On a belt-driven slide, both belt ends pull on one block at the rear of the top rail. The block also stops the upper slide and offers screw holes for a tool.

Datums: the rail's rear end (distances run forward), centre line, back.
- Rail: 20 mm wide, below the block; M3 × 8 screw from below at 15 mm.
- Belt posts: M4 × 30 screws with lock nuts, crosswise at 8 and 22 mm, 3.5 mm above the back. Washer and sleeve, 10.8 mm together, start 12 mm to the belt side. The belt pulls the posts apart, 155 N each at worst, 17.5 mm from the centre line.
- Stop: contact at 31 mm with a 7 mm screw head, 14.5 mm to the far side, 8 to 12 mm below the back. 95 N stalled, about 120 N in a knock.
- A 12 mm wide member passes out rearward, 3 mm below the back.
- The slide's lower rail, 20 mm wide, runs past 8.5 mm below the back; the top of the wall beside it is 12 mm below.
- Tool holes: 4 mm, 8 mm pitch.
- 200 a year, indoors.

The posts are pulled apart in the plane of the rail's back, so I print the block flat, in PETG, with its layers in that plane. It measures 40 × 31 mm, with a 7 mm plate over the rail and walls 4 mm deep beside it.

The stop lug then stands across the layers and has to be stout. Its root is 8.4 × 17 mm. A 120 N knock, 6 mm below, gives 720 N mm on 405 mm³, or 1.8 MPa. The two grid holes over the lug are blind, 8 mm deep, and end 3 mm above that root; five more go through. The blind ones do pass the joint of wall and plate, 10 mm above the blow. There the ramp's 21 mm alone, less three threads, has about 470 mm³ against 1200 N mm, or 2.6 MPa. Beside the lug, the last 5 mm of the pocket's floor is relieved by 0.4 mm, so that a blow doesn't prise the wall off the plate.

A headed sleeve nut goes in from the top face, and the rail's screw draws its head home. The posts' lock nuts sit in windows that keep them from turning. The rear rim is cut down over 16 mm for the passing member.

All seven tool holes are 3.3 mm bores tapped M4, because with plain holes only the two rearmost of the far row would take a screw and nut. Plain blind ones would give a screw nothing to bite, and a nut under the third through hole of that row would ride 0.5 mm onto the lug's ramp. Nuts under the two holes behind the rail would jam the member, which passes 1 mm below the rim. The tool's screws may reach 6 mm into the block; a bottoming tap threads the blind holes that far.

The part in CadQuery (millimetres):

```python
"""Anchor block, drawn upside down: its top face is z = 0 and the rail's back z = 7.

x runs forward from the rail's rear end, y = 0 is the centre line, and the belt's side is -y.
"""

import math
import cadquery as cq

GRID = 8
M3 = 3
M4 = 4
M4_TAP = 3.3  # printed bore, then tapped M4
M4_CLEAR = 4.3
M4_NUT_AF = 7.1  # an ISO 10511 nut is pushed home in it
M4_WASHER = (9, 0.8)  # ISO 7089
BUSH_HOLE = {M3: 4, M4: 5}  # for heat-set brass bushes, whose knurls melt into it
SLEEVE_NUT_HEAD = 5.5
LEAD_IN = 0.4  # chamfer on the pocket and the nut windows
RAIL_W = 20
RAIL_WEB = 2
RAIL_HOLE_END = 15
INSERT_T = 7
LIP_H = 4
LIP_T = 2
INSERT_W = RAIL_W + 2 * LIP_T
INSERT_GRIP = 30  # the pocket is cut twice this long, so that it runs out at the front
LIP_PLAY = 0.25  # on the belt's side
WALL_PLAY = 0.1  # on the far side, where the rail is located and the belt's twist is taken
LUG_H = 11  # of the stop lug on the far side, which meets the head of a stop screw at the front of the slide's lower rail
LUG_GAP = 0.6  # to the rail that runs past
UPPER_LUG = 31
POCKET_END = 0.4  # play at the rail's end
RELIEF_W = 16  # lets the intermediate member through an end rim
AXLE_L = 30
AXLE_TIP = 5.7  # of it lies in the lock nut and beyond
NUT_WINDOW = 5.3
TIP_ROOM = 1.5  # beyond the window
ANCHOR_L = 40
ANCHOR_W = 31
ANCHOR_NOSE = 9
ANCHOR_R = 2
ANCHOR_WALL = ANCHOR_W - LIP_T - RAIL_W
ANCHOR_LUG_L = 10  # at the lug's tip; it takes a knock, so it is long, and nearly as wide as the far wall
BLIND_DEPTH = 8  # of the two grid holes over that lug, which leave its root whole; screws reach 6
FLOOR_RELIEF = (5, RAIL_W / 2 + WALL_PLAY, 0.4)  # long, wide, deep, in the pocket beside that lug
POST_PITCH = 14
SLEEVE_L = 10
POST_STACK = M4_WASHER[1] + SLEEVE_L
POST_NUT = AXLE_L - AXLE_TIP - POST_STACK


def insert_blank(nose, length, width, corner):
    top = INSERT_T + LIP_H
    pocket = cq.Workplane(origin=(-POCKET_END, (WALL_PLAY - LIP_PLAY) / 2, INSERT_T)).box(  # pocket for the rail
        2 * INSERT_GRIP, RAIL_W + LIP_PLAY + WALL_PLAY, LIP_H, centered=(False, True, False)
    )
    relief = cq.Workplane(origin=(0, 0, INSERT_T + RAIL_WEB)).box(
        4 * nose, RELIEF_W, LIP_H, centered=(True, True, False)
    )
    rim = cq.selectors.BoxSelector(
        (-1, -RAIL_W / 2 - 0.5, top - 0.1), (length, RAIL_W / 2 + 0.5, top + 0.1)
    )
    return (
        cq.Workplane(origin=(-nose, (width - INSERT_W) / 2, 0))
        .box(length, width, top, centered=(False, True, False))
        .edges("|Z")
        .fillet(corner)
        .cut(pocket)
        .edges(rim)
        .chamfer(LEAD_IN)
        .cut(relief)
    )


def stop_lug(face, length, wall, corner):
    """It ends the upper slide's stroke. A ramp backs it."""
    return (
        cq.Workplane("XZ", origin=(0, RAIL_W / 2 + LUG_GAP, 0))
        .polyline([
            (face, INSERT_T),
            (face, INSERT_T + LUG_H),
            (face - length, INSERT_T + LUG_H),
            (face - length - LUG_H, INSERT_T),
        ])
        .close()
        .extrude(-(wall - LUG_GAP))
        .edges("|Z")
        .edges(">Y")
        .fillet(corner)
    )


def axle_room(x, nut):
    """Hole for an M4 screw across the block, and the window for its lock nut, whose two slanted walls keep the nut from turning."""
    corner = M4_NUT_AF / math.sqrt(3)
    bore = (
        cq.Workplane("XZ", origin=(x, -INSERT_W / 2, 0))
        .center(0, INSERT_T / 2)
        .circle(M4_CLEAR / 2)
        .extrude(-(nut + NUT_WINDOW + TIP_ROOM))
    )
    window = (
        cq.Workplane("XZ", origin=(x, nut - INSERT_W / 2, 0))
        .polyline([
            (corner + LEAD_IN, 0), (corner, LEAD_IN), (corner, INSERT_T / 2), (corner / 2, INSERT_T),
            (-corner / 2, INSERT_T), (-corner, INSERT_T / 2), (-corner, LEAD_IN), (-corner - LEAD_IN, 0),
        ])
        .close()
        .extrude(-NUT_WINDOW)
    )
    return bore.union(window)


blank = insert_blank(ANCHOR_NOSE, ANCHOR_L, ANCHOR_W, ANCHOR_R)
lug = stop_lug(UPPER_LUG, ANCHOR_LUG_L, ANCHOR_WALL, ANCHOR_R)
first_x, row_y = GRID / 2 - ANCHOR_NOSE, ANCHOR_W - INSERT_W / 2 - GRID / 2

anchor = blank.union(lug)
for side in (-1, 1):
    anchor = anchor.cut(axle_room(RAIL_HOLE_END + side * POST_PITCH / 2, POST_NUT))

# the sleeve nut goes in from the top face, so the screw draws its head home
anchor = (
    anchor.copyWorkplane(cq.Workplane("YX", origin=(RAIL_HOLE_END, 0, 0)))
    .pushPoints([(0, 0)])
    .cskHole(BUSH_HOLE[M3], SLEEVE_NUT_HEAD, 90, depth=INSERT_T)
)

# grid holes for a tool, tapped, as nuts don't fit below
anchor = (
    anchor.copyWorkplane(cq.Workplane("XY"))
    .pushPoints([(first_x + k * GRID, row_y) for k in range(3)] + [(first_x, row_y - k * GRID) for k in (1, 2)])
    .circle(M4_TAP / 2)
    .cutBlind(INSERT_T + LIP_H)
)

# the two over the lug are blind
anchor = (
    anchor.copyWorkplane(cq.Workplane("XY"))
    .pushPoints([(first_x + k * GRID, row_y) for k in (3, 4)])
    .circle(M4_TAP / 2)
    .cutBlind(BLIND_DEPTH)
)

# the rail stands clear here, so that a blow on the lug doesn't prise the wall off the plate
anchor = anchor.cut(
    cq.Workplane(origin=(ANCHOR_L - ANCHOR_NOSE - FLOOR_RELIEF[0], 0, INSERT_T - FLOOR_RELIEF[2]))
    .box(*FLOOR_RELIEF, centered=False)
)

result = anchor
```
